Needed: the top deck of a six-armed drone's centre frame. It closes the frame over the arm roots and carries the battery.

Sizes are in mm from the centre; the nose points to -y and the arms stand every 60° from +x.

- Arm roots, 48 wide, from 117 to 177 out: M4 at 123 and 171, 18 to each side. Each arm lifts 65 N at 800.
- Six upright webs at 119, midway between the arms, with tabs 24 x 2.5.
- Battery supports: M3 at (±71, ±60); 5.1 kg at 2.5 g, 125 N.
- Power socket from below at (0, -152): nose 30 x 14 with round ends, M3 at x = ±21.
- The power board below must be serviced from above: screws at (±52, ±30), terminals at (±9, -63), a row of plugs at y = 60.
- 100 a year.

Access decides the middle of this plate. A 116 x 150 mm opening uncovers the board's screws, its terminals and that row of plugs, and still leaves 11 mm of material beside the battery's M3 holes.

Round it stands a hexagon, 126 mm from centre to flat, with a 48 mm ear on each arm root, so that all four screws of a root clamp on full material. Toward the nose a tongue 66 mm wide runs to 170 mm. It holds the power socket in a slot 0.4 mm larger than the socket's nose, with 10.8 mm left in front.

The plate is 3.5 mm phenolic laminate, routed from sheet. It doesn't conduct, which matters beside a battery socket. The webs' slots have 0.2 mm of play on the tabs' thickness.

CAD program (build123d, mm):

```python
"""Upper plate."""

import math
from build123d import *

ARMS = 6
ARM_STEP = 360 / ARMS
CLEAR = {2.2: 2.6, 2.5: 2.9, 3: 3.4, 4: 4.5, 5: 5.5, 6: 6.6}  # clearance holes
PLATE_T, WEB_T = 3.5, 2.5
PLATE_APOTHEM = 126
PLATE_R = 6
ROOT_R = 117
ROOT_L = 60
ROOT_W = 48
ROOT_RING = 12
ROOT_SCREW_Y = 18
ROOT_SCREWS = [(x, y) for x in (ROOT_RING / 2, ROOT_L - ROOT_RING / 2) for y in (-ROOT_SCREW_Y, ROOT_SCREW_Y)]
WEB_APOTHEM = 119
WEB_TAB = 24
WEB_SLOT = WEB_T + 0.2
STANDOFFS = [(x, y) for x in (-71, 71) for y in (-60, 60)]
SERVICE_HOLE = (116, 150)
UPPER_TONGUE = (66, 170)
INLET_Y, INLET_SIZE, INLET_SCREW_X = -152, (30, 14), 21


def turned_by(point, angle):
    spot = Vector(*point).rotate(Axis.Z, angle)
    return spot.X, spot.Y


PLATE_SCREWS = [turned_by((ROOT_R + x, y), k * ARM_STEP) for k in range(ARMS) for x, y in ROOT_SCREWS]


def plate_blank(width, reach, root):
    """A hexagon with an ear over each arm root, a slot for each web, and a tongue toward the nose whose side begins at root."""
    right = [root, (width / 2, -reach)]
    with BuildSketch() as plate:
        RegularPolygon(PLATE_APOTHEM, ARMS, major_radius=False)
        with PolarLocations(0, ARMS):
            Rectangle(ROOT_R + ROOT_L, ROOT_W, align=(Align.MIN, Align.CENTER))
        Polygon((0, 0), *[(-x, y) for x, y in right], *right[::-1], align=None)
        fillet([v for v in plate.vertices() if math.hypot(v.X, v.Y) > ROOT_R + ROOT_L - 10], 4)
        fillet([v for v in plate.vertices() if math.hypot(v.X, v.Y) < PLATE_APOTHEM + 20], PLATE_R)
        with PolarLocations(WEB_APOTHEM, ARMS, ARM_STEP / 2):
            SlotCenterToCenter(WEB_TAB, WEB_SLOT, rotation=90, mode=Mode.SUBTRACT)
    return plate.sketch


UPPER_PLATE_HOLES = {CLEAR[4]: PLATE_SCREWS, CLEAR[3]: STANDOFFS + [(s * INLET_SCREW_X, INLET_Y) for s in (-1, 1)]}

blank = plate_blank(*UPPER_TONGUE, (UPPER_TONGUE[0] / 2, 0))
with BuildPart() as plate:
    with BuildSketch():
        add(blank)
        RectangleRounded(*SERVICE_HOLE, 12, mode=Mode.SUBTRACT)
        with Locations((0, INLET_Y)):
            SlotOverall(*(v + 0.4 for v in INLET_SIZE), mode=Mode.SUBTRACT)
    extrude(amount=PLATE_T)
    for d, places in UPPER_PLATE_HOLES.items():
        with Locations(*places):
            Hole(d / 2)

result = plate.part
```
